The robot's battery slides in sideways under a flat deck and needs something to lie in. Measure from the bay's mouth inward, from its centreline, and down from the deck's underside.

The pack is 413 mm long, 290 wide and 40 high, with its top 7 below the deck. At its inner end two 10 mm guide pins stick out, 70 each side and 27 down. Between them the robot's floating plug, body 46 x 18 with M3 screws 76 apart, comes through from behind; its flange bears 4 mm beyond the pack's end. The pack's vent, 28 mm across, sticks out 10 mm from the same end, 117 toward the front and 27 down. An 8 mm latch bolt crosses the front side 48 in and 20 down. The deck has 4.1 mm holes 160 each side, at 18, 168 and 308.

The chassis leaves a notch 300 wide and 50 deep, 340 wide in the top 10. The pack weighs about 7 kg, foam pads press it down with 150 N, and a kerb drop adds 9 g. Wet below. 300 a year.

A channel with an end wall is laser and folding work, all from one blank of 2 mm 5052-H32, which bends without cracking at an inner radius of 2 mm.

The channel is 292 mm wide inside, so the pack has 1 mm each side to slide. Its floor lies 47 mm below the deck, level with the pack's underside. Two 20 mm lips turn outward under the deck and take six rivets. Weight, drop and pads together pull with about 840 N, or 140 N a rivet.

The end wall folds up from the floor, 200 mm wide and 42 high. It carries the plug's window and two 10.4 mm holes for the guide pins. The 0.2 mm of play round each pin is less than the pack's side play, so in a sideways jolt the pins stop the pack's inner end before the channel's walls do. They spare the contacts only if these float by more than 0.2 mm each way inside the plug's body, so it must be bought with that float. A plug that floats as a whole won't do: its window, 46.4 x 18.4, leaves the body just 0.2 mm each way. The corners beside the end wall stay open; the vent stands in the front one, 3 mm clear of the wall. The latch hole is 10 mm for the 8 mm bolt.

CAD program (OpenSCAD, mm):

```openscad
// Battery tray, placed as in the robot: the bay's mouth is at x = 238 and inward is -x, the centreline is at y = 15 with the front toward -y, and the deck's underside is at z = 277.

$fn = 96;
eps = 0.01;

BAY_Y = 15; // middle of the battery bay and its door
DECK_Z = 280;
DECK_T = 3;
SHEET = 2;
PACK_X = [-175, 238];
PACK_Z = [230, 270];
TRAY_W = 296;
TRAY_END_X = PACK_X[0] - 4;
TRAY_LIP = 20;
TRAY_RIVETS = [for (x = [-70, 70, 220], s = [1, -1]) [x, BAY_Y + s * 160]];
PLUG = [46, 18];
PLUG_Z = 250;
PLUG_PITCH = 76;
GUIDE_PIN_D = 10;
PACK_PINS = [for (s = [1, -1]) [BAY_Y + s * 70, PLUG_Z]]; // (y, z); they take the pack's weight in a jolt off the contacts
PACK_PIN_PLAY = 0.4;
LATCH_X = 190;
LATCH_Z = 257;
LATCH_HOLE = 10;
DECK_LOW = DECK_Z - DECK_T;
TRAY_Z = PACK_Z[0] - SHEET;

function reverse(v) = [for (i = [len(v) - 1 : -1 : 0]) v[i]];
function both_sides(half) = concat(half, [for (p = reverse(half)) [-p.x, p.y]]);
function unit(v) = v / norm(v);
function left(v) = [-v.y, v.x];

// One edge of a folded sheet: side is 1 for the left of the centre line, -1 for the right.
function edge(points, t, side) =
    let (last = len(points) - 1)
    [for (k = [0 : last])
        let (
            p = points[k],
            before = unit(k == 0 ? points[1] - p : p - points[k - 1]),
            after = unit(k == last ? p - points[k - 1] : points[k + 1] - p),
            turn = before.x * after.y - before.y * after.x,
            r = turn == side ? t : 2 * t,
            centre = p + (after - before) * 1.5 * t
        )
        each (k == 0 || k == last)
            ? [p + left(after) * side * t / 2]
            : [for (i = [0 : 24])
                let (a = 90 * i / 24)
                centre + r * (before * sin(a) - left(before) * turn * cos(a))]
    ];

// The section of sheet t thick along a centre line, bent square with an inner radius of t.
module folded(points, t) {
    polygon(concat(edge(points, t, 1), reverse(edge(points, t, -1))));
}

// Extrudes a sketch in (y, z) toward +x.
module along_x(x, length) {
    translate([x, 0, 0])
        rotate([90, 0, 90])
            linear_extrude(length) children();
}

// The opening and the two screw holes for half of the battery connector.
module end_window(size, pitch) {
    translate([BAY_Y, PLUG_Z]) {
        offset(r = 2)
            square([size[0] + 0.4 - 4, size[1] + 0.4 - 4], center = true);
        for (s = [1, -1])
            translate([s * pitch / 2, 0]) circle(1.7);
    }
}

t = SHEET;
w = TRAY_W / 2 - SHEET / 2;

difference() {
    union() {
        // floor, side walls and lips
        along_x(TRAY_END_X + 2 * t, PACK_X[1] - TRAY_END_X - 2 * t)
            translate([BAY_Y, 0])
                folded(both_sides([
                    [w + TRAY_LIP + 1, DECK_LOW - t / 2],
                    [w, DECK_LOW - t / 2],
                    [w, TRAY_Z + t / 2]
                ]), t);

        // end wall, bent up from the floor
        translate([0, BAY_Y + 100, 0])
            rotate([90, 0, 0])
                linear_extrude(200)
                    folded([
                        [TRAY_END_X + 3 * t, TRAY_Z + t / 2],
                        [TRAY_END_X + t / 2, TRAY_Z + t / 2],
                        [TRAY_END_X + t / 2, PACK_Z[1]]
                    ], t);
    }

    // connector and guide pins
    along_x(TRAY_END_X - eps, t + 2 * eps) {
        end_window(PLUG, PLUG_PITCH);
        for (p = PACK_PINS)
            translate(p) circle(d = GUIDE_PIN_D + PACK_PIN_PLAY);
    }

    // rivets
    for (p = TRAY_RIVETS)
        translate([p.x, p.y, DECK_LOW - t - eps])
            cylinder(d = 4.1, h = t + 2 * eps);

    // latch
    translate([LATCH_X, BAY_Y - TRAY_W / 2 - eps, LATCH_Z])
        rotate([-90, 0, 0])
            cylinder(d = LATCH_HOLE, h = t + 2 * eps);
}
```
